This piece bridges the two legs of a trestle and carries one end of a roller bed. The datum is the centre of its top face, with x along the piece.

Two upright tubes, 57 mm in diameter, meet it from below at x = ±160 mm. On top rest two rails, their 3 mm webs centred at x = ±190 mm. Each is held by two M8 bolts at x = ±206 mm, 30 mm either side of the centreline, with 16 mm washers and nuts underneath.

Each rail presses down with up to 2.95 kN. A push along the bed, square to this piece, also bends each leg with 115 Nm at its top.

Stay within 480 mm of length and 130 mm of width. The yearly need is 4,000, for a shop with splashing coolant.

The rails press 30 mm outside the leg axes, so the piece bends with 2.95 kN x 30 mm = 88 Nm. A flat 5 mm plate 110 mm wide would reach about 190 MPa. Folding its edges down into 28 mm flanges brings that to about 45 MPa.

It is therefore a channel in S235, laser-cut and folded at a 5 mm inside radius, open downward. The 100 mm between the flanges leaves 21.5 mm on each side of a leg for welding it to the web.

The 5 mm web also passes the legs' 115 Nm to the bolts, which at 60 mm apart take 1.9 kN each. The washers reach 38 mm from the centreline and the bends begin at 45 mm, so they sit flat. At 436 mm long, the web runs 12 mm past the bolt centres. The flange corners are rounded to 3 mm, and the piece is powder coated with its trestle.

The part in build123d (millimetres):

```python
"""Crossmember. Lies on its back along x; in the stand it opens downward."""

from build123d import *

M8 = 8
M10 = 10
CLEARANCE = {M8: 9, M10: 11}  # ISO 273
CROSS_L, CROSS_W, CROSS_H, CROSS_CORNER = 436, 110, 28, 3
CROSS_T = 5  # its web takes the legs' bending along the bed
BOLT_X, BOLT_PITCH = 206, 60


def channel(width, depth, thickness):
    """Section of a channel folded at an inside radius of one thickness: its back on the x axis, open toward +y."""
    with BuildSketch() as section:
        with Locations((0, depth)):
            RectangleRounded(width, 2 * depth, 2 * thickness)
            RectangleRounded(width - 2 * thickness, 2 * (depth - thickness), thickness, mode=Mode.SUBTRACT)
            Rectangle(width, depth, align=(Align.CENTER, Align.MIN), mode=Mode.SUBTRACT)
    return section.sketch


with BuildPart() as member:
    with BuildSketch(Plane.YZ):
        add(channel(CROSS_W, CROSS_H, CROSS_T))
    extrude(amount=CROSS_L / 2, both=True)
    fillet(member.edges().filter_by(Axis.Y).group_by(Axis.Z)[-1], CROSS_CORNER)
    with GridLocations(2 * BOLT_X, BOLT_PITCH, 2, 2):
        Hole(CLEARANCE[M8] / 2)

result = member.part
```
